Dirt sucked into a pool robot's basket must not fall back out when the pump stops or the basket is lifted. A non-return flap over the inlet does this.

Datum: centre of the inlet, x toward the clamped edge, mm.

- The inlet lies in a flat table, 37.5 x 147.5. It is a field of 26 x 136, split along y into four openings by three bars 3 wide.
- Three pegs of 3 diameter stand at x 16.3, y -50, 0 and 50. A bar 6.6 wide is glued on over them and clamps the edge.
- The flow, about 200 l/min from below, must open it; its own weight and the debris must close it.
- Shut, it carries up to 1 kg of wet sand and leaves.
- Chlorinated water, 5 to 35 °C, for years without going stiff.
- One per robot, 20,000 a year.

The flap can be its own hinge if the material stays soft, so I use silicone, which does not stiffen in chlorinated water. A flat piece is cut from sheet on a steel-rule die, holes included, with no mould to pay for.

It measures 39 x 144 mm with 4 mm corners. That laps the openings by 4.5 mm at the free edge and 4 mm at the ends, so sand has no straight way down, and it stays inside the table there. Three 3 mm holes fit the pegs.

The clamp ends at x 13, which leaves 30.5 mm free to bend upward in the flow. At 1.5 mm the sheet is limp enough for that. The table's bars carry the debris, so the sheet only has to span openings of about 26 x 32 mm.

CAD program (CadQuery, mm):

```python
"""Inlet flap."""

import cadquery as cq

INLET_L = 140
FLAP_PEGS = (-50, 0, 50)
FLAP_PEG_X = 16.3
FLAP_PEG_D = 3
INLET_FLAP_T = 1.5


flap = (
    cq.Workplane("XY")
    .center(2, 0)
    .rect(39, INLET_L + 4)
    .extrude(INLET_FLAP_T)
    .edges("|Z")
    .fillet(4)
)

pegs = (
    cq.Workplane("XY")
    .pushPoints([(FLAP_PEG_X, y) for y in FLAP_PEGS])
    .circle(FLAP_PEG_D / 2)
    .extrude(INLET_FLAP_T)
)

result = flap.cut(pegs)
```
